- Outer tube of a belt-driving drum. It turns at about 45 rpm round a fixed motor and gearbox.
- Datum: the drum's axis and one end face of the tube, z = 0. The other end face is at z = 388.
- Outside: belt sprockets with a 160 mm bore slide over it. An 8 mm round key, 365 mm long, is welded along it.
- Each end: a ring 154.9 mm across and 10 mm long is welded in, flush with the end face.
- Inside, between the rings: a fixed gear reaches 75.15 mm from the axis and must not touch.
- Loads: 152 N m from one end ring to the key, 5,000 N of belt load across the drum, 0.5 bar of oil pressure.
- Hosed down daily with cleaning agents in food plants; hot oil inside.
- 600 a year.

The sprockets fix the outside at 160 mm and the gear limits the wall. A 5 mm wall would put the bore at a radius of 75 mm, and the gear reaches 75.15. I take 3.5 mm: the bore is 153 mm and the gear clears it by 1.35 mm.

Strength doesn't decide the wall. With the belt load spread along the tube, bending is 5,000 × 388 / 8 = 243 N m, which gives about 4 MPa.

Each end has a seat 155 mm in bore and 10 mm deep. The end ring enters with 0.1 mm of play and stops on the step, flush with the face. The wall over the seat is 2.5 mm.

The material is stainless steel 304, which stands the cleaning agents and welds well to the rings and key. The shell is turned from tube on a long lathe, with both seats in line because they carry the drum's bearings. Chamfers of 0.3 mm on the outer edges help the sprockets on.

The part in CadQuery (millimetres):

```python
"""Shell."""

import cadquery as cq

SHELL_D, FACE, RIM, GASKET_T = 160, 400, 5, 1
SHELL_L = FACE - 2 * (RIM + GASKET_T)
SHELL_BORE = 153
END_RING_D = 155
END_RING_L = 10

result = (
    cq.Workplane("XY")
    .circle(SHELL_D / 2)
    .extrude(SHELL_L)
    .edges("%CIRCLE")
    .chamfer(0.3)
    .faces(">Z")
    .workplane()
    .cboreHole(SHELL_BORE, END_RING_D, END_RING_L)
    .faces("<Z")
    .workplane()
    .hole(END_RING_D, END_RING_L)
)
```
